This plate hangs a slitting knifeholder on its guide bar. Measure down from the top of the cylinder body, back from its rear face, and sideways from the centre.

- Body, 44.5 mm wide and 96 mm tall: M5 threads at 34 and 72 down, 3 mm dowels at 53 down, all 14 to each side. A cylinder vent opens at 43.9 down, on the centre.
- Bar: front face 9.55 back, centre line 45.2 down, 60° flanks that would meet that face 45 apart.
- Brake shoe: stem 6.25 x 33.85, 14 back, sliding vertically onto the upper flank.
- Block on top: two M5 screws, 5.5 back, 16.2 to each side.
- Adjustable lower jaw: front of its leg 17.8 back, M5 threads 105.5 down and 17.6 to each side, underside 92.6 down.
- A 5 mm plate lies under the body; screw heads must pass below it.

The blade pushes up with 454 N, 30.5 mm in front of the body's rear face. Dusty air; 400 a year.

The plate must fill the 9.55 mm between body and bar, hook over the upper flank and carry the lower jaw. I mill it from 6061-T6 bar and hard-anodise it, as the bar slides on it.

The web is 9.5 mm thick, which leaves 0.05 mm of play. The upper jaw reaches 19.2 mm back with a 30° underside, and a 6.4 x 34 mm slot through it guides the brake shoe. Screw heads are sunk 5.3 mm into the web so that the bar passes over them.

The blade's couple is 454 x 30.5 = 13.8 Nm. If the lower pair of body screws took it alone, about the top edge, each would see 13,800 / (2 x 72) = 96 N.

The foot runs down to 118.3 mm. Notches in its front take the jaw's screw heads, low enough to pass below the 5 mm plate. Their holes are 6.2 mm, so the jaw can shift, and an M5 set screw from below lifts it. A channel 7 mm wide and 1.5 mm deep leads the vent's air out.

CAD program (FreeCAD, mm):

```python
"""Back plate."""

from math import radians, tan
import FreeCAD as App
import Part
from FreeCAD import Vector

FLANK = tan(radians(30))  # of the bar's 60 degree dovetail
POINT = tan(radians(31))  # of a 118 degree drill

WIDTH = 44.5
HALF = WIDTH / 2
BLADE_D = 150
NECK_H = 96
DOVE_T = 10
BELLOWS_H = 13
PLATE_T = 5
LOWER_H = 96
AXIS_Z = BLADE_D / 2
DOVE_Z = AXIS_Z + NECK_H
PLATE_Z = DOVE_Z + DOVE_T + BELLOWS_H
LOWER_Z = PLATE_Z + PLATE_T
MOUNT_Z = LOWER_Z + LOWER_H
BAR_Z = AXIS_Z + 174.8
SCREW_Y = 16.2
MOUNT_SCREWS = [(z, y) for y in (-14, 14) for z in (-34, -72)]  # from the top
MOUNT_DOWELS = [(-53, y) for y in (-14, 14)]  # keep the blade plumb to the bar
WEB_T, JAW_T, PLAY = 9.5, 19.2, 0.05
BAR_MID, BAR_HALF = BAR_Z - MOUNT_Z, 22.5  # the bar's flanks, run on to its face, stand 45 apart
JAW_ROOT = BAR_MID + BAR_HALF + PLAY
JAW_RISE = (JAW_T - WEB_T) * FLANK
LEDGE_X, LEDGE_Z, FOOT_Z, HEEL_X, HEEL_Z, RELIEF_X, RELIEF_Z = -17.8, -94.5, -118.3, -10.3, -110.3, -1.5, -97
BACK_PROFILE = [(0, 0), (-JAW_T, 0), (-JAW_T, JAW_ROOT - JAW_RISE), (-WEB_T, JAW_ROOT), (-WEB_T, LEDGE_Z), (LEDGE_X, LEDGE_Z),
                (LEDGE_X, FOOT_Z), (HEEL_X, FOOT_Z), (HEEL_X, HEEL_Z), (RELIEF_X, HEEL_Z), (RELIEF_X, RELIEF_Z), (0, RELIEF_Z)]
GIB_SCREW_Y, GIB_SCREW_Z, NOTCH_X, NOTCH_Y, NOTCH_Z, NOTCH_R = 17.6, -105.5, -6.5, 12, -98.8, 3.2
CHANNEL_W, CHANNEL_T = 7, 1.5  # the cylinder breathes through it
SHOE_X = -14
SHOE_PITCH = 27.6
SHOE_SLOT = 6.4
BLOCK_SCREWS = [(-5.5, y) for y in (-SCREW_Y, SCREW_Y)]
TAP_D, TAP_PITCH, TAP_DEPTH = 5, 0.8, 9.5

X_AXIS = Vector(1, 0, 0)
DOWN = Vector(0, 0, -1)

outline = Part.makePolygon([Vector(x, -HALF, z) for x, z in BACK_PROFILE + BACK_PROFILE[:1]])
plate = Part.Face(outline).extrude(Vector(0, WIDTH, 0))

channel = Part.makeBox(CHANNEL_T, CHANNEL_W, -FOOT_Z, Vector(-CHANNEL_T, -CHANNEL_W / 2, FOOT_Z))
plate = plate.cut(channel)

for y in (-NOTCH_Y - WIDTH, NOTCH_Y):
    notch = Part.makeBox(-NOTCH_X, WIDTH, WIDTH, Vector(NOTCH_X, y, NOTCH_Z - WIDTH))
    notch = notch.makeFillet(NOTCH_R, [e for e in notch.Edges if e.BoundBox.XLength > 1])
    plate = plate.cut(notch)

r, end = SHOE_SLOT / 2, SHOE_PITCH / 2
a, b = Vector(SHOE_X - r, -end, 0), Vector(SHOE_X - r, end, 0)
c, d = Vector(SHOE_X + r, end, 0), Vector(SHOE_X + r, -end, 0)
slot = Part.Wire([
    Part.LineSegment(a, b).toShape(),
    Part.Arc(b, Vector(SHOE_X, end + r, 0), c).toShape(),
    Part.LineSegment(c, d).toShape(),
    Part.Arc(d, Vector(SHOE_X, -end - r, 0), a).toShape(),
])
shoe_slot = Part.Face(slot).extrude(Vector(0, 0, JAW_ROOT - JAW_RISE))
plate = plate.cut(shoe_slot)

# mount screws and dowels, from the rear of the web
for z, y in MOUNT_SCREWS:
    plate = plate.cut(Part.makeCylinder(5.5 / 2, WEB_T, Vector(-WEB_T, y, z), X_AXIS))
    plate = plate.cut(Part.makeCylinder(9.2 / 2, 5.3, Vector(-WEB_T, y, z), X_AXIS))
for z, y in MOUNT_DOWELS:
    plate = plate.cut(Part.makeCylinder(3.03 / 2, WEB_T, Vector(-WEB_T, y, z), X_AXIS))

# gib screws, from the floor of the notches
for y in (-GIB_SCREW_Y, GIB_SCREW_Y):
    plate = plate.cut(Part.makeCylinder(6.2 / 2, NOTCH_X - LEDGE_X, Vector(LEDGE_X, y, GIB_SCREW_Z), X_AXIS))

# block screws, tapped from the top
core = (TAP_D - TAP_PITCH) / 2
pilot = TAP_DEPTH + 3 * TAP_PITCH
for x, y in BLOCK_SCREWS:
    plate = plate.cut(Part.makeCylinder(TAP_D / 2, TAP_DEPTH, Vector(x, y, 0), DOWN))
    plate = plate.cut(Part.makeCylinder(core, pilot, Vector(x, y, 0), DOWN))
    plate = plate.cut(Part.makeCone(core, 0, core * POINT, Vector(x, y, -pilot), DOWN))

# set screw, up through the foot
set_screw = Part.makeCylinder(TAP_D / 2, LEDGE_Z - FOOT_Z + 1.6, Vector((LEDGE_X + HEEL_X) / 2, 0, FOOT_Z))
result = plate.cut(set_screw).removeSplitter()
Part.show(result)
```
